Between the chest and each upper arm of a poseable figure sits a block that turns with the arm and carries the hinge on which the arm lifts sideways. One shape should fit both sides, 200 a year. Measure outward from the shoulder joint's centre, where the chest has a socket for an 11 mm ball; the chest's side face is 5 mm out, and the joint slips at 105 N mm. The upper arm's inner face is 22.2 mm out. Its hinge axis runs fore and aft, 28.7 mm out and 9.1 mm up, inside a slot 10.8 mm wide, with a 9 mm friction ring on one cheek. An M3 x 16 screw from the rear pulls the hinge together with 53 N and needs its thread in this block. The arm lifts 60 degrees; its stop edge rises from the hinge towards the block at 26 degrees.

There is 17.2 mm between chest and arm. A 15.8 mm block leaves 1 mm at the chest and 0.4 mm at the arm.

The ball stands on a 7 mm stem, 6 mm from ball centre to block. At the slip torque the stem sees 105 / 33.7 = 3 MPa in bending, which is little for PA12. I print the block in nylon powder, face down, so that stem and lug lie along the layers.

The lug reaches into the arm and is 10 mm wide, with an eye of 4.5 mm radius. That leaves 2.5 mm of nylon round the 4 mm hole for a brass M3 insert. The hole is alike from front and rear, so the block can be turned round for the other arm. The lug's upper edge falls towards the block at 34 degrees: after a 60 degree lift, the arm's 26 degree edge lands flat on it.

The block is hollow, with 4.5 mm powder holes in the two hidden sides. Fins and grooves dress it.

The model, in FreeCAD:

```python
"""Shoulder block. A grooved box with three fins, the shoulder ball on its -x side and the arm's lug on its +x side. Its back is like its front.
The origin is midway across the box, 13.9 mm outward (+x) from the shoulder joint's centre and level with it; z is up."""

import math

import FreeCAD as App
import Part
from FreeCAD import Vector

WALL = 1.5
ESCAPE_D = 4.5  # holes in hidden faces that let the powder out
GAP, LEAD = 0.4, 0.4  # between free faces; lead-in at both ends of the insert's hole
INSERT_D = 4
TONGUE_W = 10
ARM_RING_R = 4.5
BALL_D = 11
STEM_D = 7
STEM_R = 0.6
BALL_SUNK = 5
SHOULDER_GAP = 1
BLOCK_W, BLOCK_D, BLOCK_TOP, BLOCK_END = 15.8, 24, 13.2, -19.2
BLOCK_HOLE_Z = -12  # the escape hole
RAISE_IN = 6.5
LUG_UPPER, LUG_LOWER = 34, 45  # slopes of the lug's upper and lower edges, in degrees
FINS, FIN_T, FIN_PITCH, FIN_D, FIN_TOP, FIN_LOW, FIN_ROOT = 3, 2.7, 4.9, 28, 22.8, 6.4, 3.8
GROOVE_W, GROOVE_DEPTH, GROOVE_L, GROOVE_Z, GROOVE_SPAN, GROOVE_PITCH = 1.6, 1, 12.2, -7, 12.3, 3.6
ARM_TOP = 15.6
BLOCK_X = BALL_SUNK + SHOULDER_GAP + BLOCK_W / 2
RAISE_Z = ARM_TOP - RAISE_IN


def outline(points):
    """A face through the points."""
    return Part.Face(Part.makePolygon(points + [points[0]]))


def mirrored(half):
    """The points of one half and their mirror images."""
    return half + [(-u, v) for u, v in reversed(half) if u]


def turned(points):
    """A solid about z from points (radius, height)."""
    face = outline([Vector(r, 0, h) for r, h in points])
    return face.revolve(Vector(0, 0, 0), Vector(0, 0, 1), 360)


def centred_box(width, depth, height, centre):
    """A box about its centre."""
    return Part.makeBox(width, depth, height, centre - Vector(width, depth, height) * 0.5)


def tongue_bore(width):
    """The insert's hole through a tongue, along z; it is alike from both sides, so one piece serves both limbs."""
    r, end = INSERT_D / 2, width / 2
    return turned([(0, end), (r + LEAD, end), (r, end - LEAD), (r, LEAD - end), (r + LEAD, -end), (0, -end)])


def ball_stud(stem_d, length):
    """A ball about the origin, and its stem down to a rounded root at that length."""
    r, ball_r = stem_d / 2, BALL_D / 2
    # the fillet between ball and stem
    neck = -math.sqrt((ball_r + STEM_R) ** 2 - (r + STEM_R) ** 2)
    centre = Vector(r + STEM_R, 0, neck)
    on_ball = centre * (ball_r / (ball_r + STEM_R))
    on_stem = Vector(r, 0, neck)
    middle = centre + (on_ball + on_stem - centre * 2).normalize() * STEM_R

    top, bottom = Vector(0, 0, ball_r), Vector(0, 0, -length)
    root_start, root_end = Vector(r, 0, STEM_R - length), Vector(r + STEM_R, 0, -length)
    bulge = STEM_R * (1 - math.sqrt(0.5))
    wire = Part.Wire([
        Part.Arc(top, Vector(ball_r, 0, 0), on_ball).toShape(),
        Part.Arc(on_ball, middle, on_stem).toShape(),
        Part.makeLine(on_stem, root_start),
        Part.Arc(root_start, Vector(r + bulge, 0, bulge - length), root_end).toShape(),
        Part.makeLine(root_end, bottom),
        Part.makeLine(bottom, top),
    ])
    return Part.Face(wire).revolve(Vector(0, 0, 0), Vector(0, 0, 1), 360)


side, upper, lower = BLOCK_W / 2, math.radians(LUG_UPPER), math.radians(LUG_LOWER)
eye = Vector(side + GAP + RAISE_IN, 0, RAISE_Z)
under = eye + Vector(math.sin(lower), 0, -math.cos(lower)) * ARM_RING_R
over = eye - Vector(math.cos(upper), 0, math.sin(upper)) * ARM_RING_R
roots = [Vector(side, 0, point.z - (point.x - side) * math.tan(slope)) for point, slope in ((eye, upper), (under, lower))]

block = Part.makeBox(BLOCK_W, BLOCK_D, BLOCK_TOP - BLOCK_END, Vector(-side, -BLOCK_D / 2, BLOCK_END))

fins = []
for k in range(FINS):
    x = (k - (FINS - 1) / 2) * FIN_PITCH - FIN_T / 2
    half = [(FIN_D / 2, FIN_TOP), (FIN_D / 2, FIN_LOW), (BLOCK_D / 2, FIN_ROOT)]
    fins.append(outline([Vector(x, y, z) for y, z in mirrored(half)]).extrude(Vector(FIN_T, 0, 0)))
block = block.fuse(fins).removeSplitter()

grooves = []
for y in (-BLOCK_D / 2, BLOCK_D / 2):
    for s in (-1, 1):
        grooves.append(centred_box(GROOVE_L, 2 * GROOVE_DEPTH, GROOVE_W, Vector(0, y, GROOVE_Z + s * GROOVE_SPAN / 2)))
        grooves.append(centred_box(GROOVE_W, 2 * GROOVE_DEPTH, GROOVE_SPAN, Vector(s * GROOVE_PITCH / 2, y, GROOVE_Z)))
for groove in grooves:
    block = block.cut(groove)

# the room inside
room_w, room_d = BLOCK_W - 2 * WALL, BLOCK_D - 2 * (GROOVE_DEPTH + WALL)
room = Part.makeBox(room_w, room_d, BLOCK_TOP - BLOCK_END - 2 * WALL, Vector(-room_w / 2, -room_d / 2, BLOCK_END + WALL))
room = room.cut(Part.makeCylinder(STEM_D / 2 + WALL, BLOCK_W, Vector(-side, 0, 0), Vector(1, 0, 0)))
block = block.cut(room)
block = block.cut(Part.makeCylinder(ESCAPE_D / 2, BLOCK_W, Vector(-side, 0, BLOCK_HOLE_Z), Vector(1, 0, 0)))

stud = ball_stud(STEM_D, BLOCK_X - side)
stud.rotate(Vector(0, 0, 0), Vector(0, 1, 0), -90)
stud.translate(Vector(-BLOCK_X, 0, 0))
block = block.fuse(stud)

# the lug lies inside the upper arm
lug = Part.Face(Part.Wire([
    Part.makeLine(roots[0], roots[1]),
    Part.makeLine(roots[1], under),
    Part.Arc(under, eye + Vector(0, 0, ARM_RING_R), over).toShape(),
    Part.makeLine(over, roots[0]),
]))
lug.translate(Vector(0, -TONGUE_W / 2, 0))
block = block.fuse(lug.extrude(Vector(0, TONGUE_W, 0)))

bore = tongue_bore(TONGUE_W)
bore.rotate(Vector(0, 0, 0), Vector(1, 0, 0), 90)
bore.translate(eye)
block = block.cut(bore)

result = block.removeSplitter()
Part.show(result)
```
